We need the conductor between a fuse clip and the first switch jaw, one per phase, 60 A continuous. It lies on the flat deck of a moulded base.

Take the clip's screw as zero and measure toward the jaw. The clip stands on the front face and is held by an M5 × 8 screw through 1.5 mm of clip and washer. At 14.5 mm an M5 screw comes up from behind the 4.5 mm deck and must hold the conductor down; its end may not stand above the front face. The jaw's centre is at 25 mm. Its foot is 16 mm long, with two 3.1 mm holes 7 mm apart along the line, and the deck is recessed below for rivet heads.

The deck also has a 5.5 mm hole under the clip's screw. There is room from −11.7 to 33.5 mm, and 19 mm across. Yearly quantity is 4,500, for dry indoor use.

Two screws need threads here, and a nut would have no place on either side. The bar itself is therefore the nut: 5 mm copper gives an M5 screw a full diameter of thread. It is laser cut, drilled, tapped and tinned, with no bends.

That thickness is more than the current asks for. At a tapped hole the section is (18 − 5) × 5 = 65 mm², so 60 A is only 0.9 A/mm².

The bar is 43 × 18 mm. It starts 10 mm behind the clip's screw, to carry the clip's base, and ends at 33 mm, level with the end of the jaw's foot and just short of the 33.5 mm limit.

Clip and jaw are both clamped straight onto the copper, so neither contact relies on the plastic. Only the screw from behind squeezes the deck. The clip's screw passes through the bar and stands 8 − 1.5 − 5 = 1.5 mm into the hole below, which stops the bar from turning about the other screw.

The part in build123d (millimetres):

```python
"""Fuse strap. x runs toward the jaw, with the clip's screw at x = 283, not at zero; the bar lies on the deck at z = 0."""

from build123d import *

HEAVY = 5
M5 = 5
RIVET_HOLE = 3.1
CLIP_XS = (161, 283)
STRAP_W = 18
STRAP_SCREW_XS = (147.5, 297.5)
JAW_XS = (308, 330)
CONTACT_FOOT = 16
CONTACT_RIVETS = (-3.5, 3.5)


def outline(*points):
    """A face through (x, y) or (x, y, corner radius)."""
    with BuildSketch() as face:
        Polygon(*[p[:2] for p in points])
        for x, y, r in (p for p in points if len(p) == 3):
            fillet(face.vertices().sort_by_distance((x, y, 0))[0], r)
    return face.face()


def panel(x0, x1, y0, y1, *radius):
    (x0, x1), (y0, y1) = sorted((x0, x1)), sorted((y0, y1))
    return outline(*[(x, y, *radius) for x, y in ((x0, y0), (x1, y0), (x1, y1), (x0, y1))])


def discs(d, points):
    return [Pos(*p) * Face(Wire.make_circle(d / 2)) for p in points]


def pad(faces, z0, z1, taper=0, mode=Mode.ADD):
    """Extrudes faces from z0 to z1 in the part being built; with a taper they narrow toward z1."""
    for face in faces if isinstance(faces, list) else faces.faces():
        solid = extrude(face, abs(z1 - z0), dir=(0, 0, 1), taper=taper, mode=Mode.PRIVATE)
        add(Pos(0, 0, z0) * (solid if z1 > z0 else solid.mirror(Plane.XY)), mode=mode)


def pocket(faces, z0, z1, taper=0):
    pad(faces, z0, z1, taper, Mode.SUBTRACT)


with BuildPart() as strap:
    pad(panel(CLIP_XS[1] - 10, JAW_XS[0] + CONTACT_FOOT / 2, -STRAP_W / 2, STRAP_W / 2, 1.5), 0, HEAVY)
    pocket(discs(M5, [(CLIP_XS[1], 0), (STRAP_SCREW_XS[1], 0)]) + discs(RIVET_HOLE, [(JAW_XS[0] + x, 0) for x in CONTACT_RIVETS]), 0, HEAVY)

result = strap.part
```
